Our mains plug needs a housing over its 230 V terminals that seals the cable outdoors (IP44). Sizes in millimetres, from the mating face.

The pin carrier has a flange face at 48.5, 65.4 across inside its rim, under a 58 x 1.5 O-ring. Its 58 spigot ends at 60 and has a notch 2.2 wide from 55.5, opposite the plug's key.

Three 2.9 screws come from the front on a 42.4 circle, one in line with the notch. They pass 3.2 holes in a 50 disc ending at 77. It carries the cable clamp, 33 wide and ending at 117, and needs backing against a 200 N pull.

On the notch's side, the socket's lid hooks behind the plug at 102, up to 38 off-axis. An M25 x 1.5 gland nut needs 14 of thread from 121; it squeezes a 21 sleeve onto the 15.5 jacket. 30,000 a year.

The housing encloses live terminals, so it is moulded in PA6 V0. It narrows from 65 mm at the flange to 43 mm at the neck, so the core draws out of the front; two splits form the outside, lug and thread.

A recess 1.15 mm deep in the front edge squeezes the 1.5 mm O-ring by 0.35 mm, or 23%, and the rim around it stops on the flange. A 2 mm key enters the carrier's notch, so the lug always faces the lid and the housing cannot twist the cores.

Three bosses back the disc at 77 mm. A straight pull gives them 200 / (3 x 18.4 mm²) = 3.6 MPa.

The lug is 7 mm wide and 4 mm thick. Loaded halfway up, it alone would see 200 x 6.5 / 19 mm³ = 68 MPa, too much for damp PA6, so a gusset props its front.

A ledge in the neck stops the sleeve.

The part in CadQuery (millimetres):

```python
"""Plug body."""

import math

import cadquery as cq

SLOPE = 0.01  # draft of moulded faces
WALL = 2.5
PILOT = {2.2: 1.9, 2.9: 2.45, 3.5: 3}  # holes for thread-forming screws
GLAND_D = 25
GLAND_L = 14
GLAND_BORE = 21
SLEEVE_AT = 4
NECK = [(GLAND_D / 2, 0), (GLAND_D / 2, GLAND_L), (GLAND_BORE / 2 + 0.1, GLAND_L), (GLAND_BORE / 2, SLEEVE_AT), (8.2, SLEEVE_AT), (8.2, 2), (10.3, 2)]
FLANGE_BACK = 48.5
SPIGOT_D, SPIGOT_END, SPIGOT_KEY_W, SPIGOT_KEY_AT = 58, 60, 2, 56
PIN_END = 74
COVER_T = 3
BODY_SCREW_R = 21.2
BODY_D = 65
BODY_END = 121
LUG_AT = 100
LUG_R = 38
BODY_SCREWS = [30 + 120 * k for k in range(3)]  # angles about z


def turned(*profile):
    """A profile of (radius, z) revolved about z."""
    return cq.Workplane("XZ").polyline(profile).close().revolve(360, (0, 0, 0), (0, 1, 0))


def post(d, start, end, slope=SLOPE):
    """A boss or core pin along z, d across at start, which widens toward end by slope."""
    return turned((0, start), (d / 2, start), (d / 2 + abs(end - start) * slope, end), (0, end))


def drafted(x0, y0, x1, y1, start, end, slope=SLOPE):
    """A rib with that oblong outline at start, which widens toward end by slope."""
    growth = 2 * abs(end - start) * slope
    return (
        cq.Workplane("XY", origin=((x0 + x1) / 2, (y0 + y1) / 2, start))
        .rect(x1 - x0, y1 - y0)
        .workplane(offset=end - start)
        .rect(x1 - x0 + growth, y1 - y0 + growth)
        .loft(ruled=True)
    )


def plug_room():
    """The plug body's inside, out to the middle of its wall."""
    return turned((0, FLANGE_BACK + 2), (30.3, FLANGE_BACK + 2), (30.2, SPIGOT_END + 1), (27.2, 84), (22.2, 106), (20.3, BODY_END - 1), (0, BODY_END - 1))


r, spigot = BODY_D / 2, SPIGOT_D / 2
skin = [(r, SPIGOT_END + 1), (28.5, 84), (23.5, 106), (21.5, BODY_END)]
room = [(spigot, SPIGOT_END + 1), (25.8, 84), (20.9, 106), (19, BODY_END - WALL)]
body = (
    cq.Workplane("XZ")
    .moveTo(*skin[0])
    .spline(skin[1:], includeCurrent=True)
    .polyline([*((x, z + BODY_END) for x, z in NECK), (10.4, BODY_END - WALL), room[-1]], includeCurrent=True)
    .spline(room[-2::-1], includeCurrent=True)
    .polyline(
        [(spigot + 0.15, FLANGE_BACK + 1.15), (spigot + 2, FLANGE_BACK + 1.15), (spigot + 2, FLANGE_BACK), (r, FLANGE_BACK)],
        includeCurrent=True,
    )
    .close()
    .revolve(360, (0, 0, 0), (0, 1, 0))
)

# screw bosses, and the key that sets the lug opposite the plug's own key
boss = (
    post(5.8, PIN_END + COVER_T, BODY_END)
    .translate((BODY_SCREW_R, 0, 0))
    .union(drafted(BODY_SCREW_R, -0.8, BODY_SCREW_R + 10, 0.8, PIN_END + COVER_T, BODY_END))
)
inside = drafted(-SPIGOT_KEY_W / 2, -r, SPIGOT_KEY_W / 2, 2 - spigot, SPIGOT_KEY_AT, PIN_END + 5)
for angle in BODY_SCREWS:
    inside = inside.union(boss.rotate((0, 0, 0), (0, 0, 1), angle))
body = body.union(inside.intersect(plug_room()))

pilot = post(PILOT[2.9], PIN_END + COVER_T, PIN_END + 28, -SLOPE).translate((BODY_SCREW_R, 0, 0))
for angle in BODY_SCREWS:
    body = body.cut(pilot.rotate((0, 0, 0), (0, 0, 1), angle))

# the socket's lid catches behind it
lug = (
    cq.Workplane("YZ", origin=(0, -(LUG_R + 23) / 2, LUG_AT))
    .placeSketch(cq.Sketch().rect(LUG_R - 23, 4).vertices().fillet(1))
    .extrude(3.5, both=True, taper=math.degrees(math.atan(0.1 / 3.5)))
)
web = (
    cq.Workplane("YZ")
    .polyline([(-35, LUG_AT - 1), (-25.8, LUG_AT - 9.5), (-23.8, LUG_AT - 1)])
    .close()
    .extrude(1, both=True, taper=math.degrees(math.atan(0.05)))
)
body = body.union(lug).union(web)

result = body
```
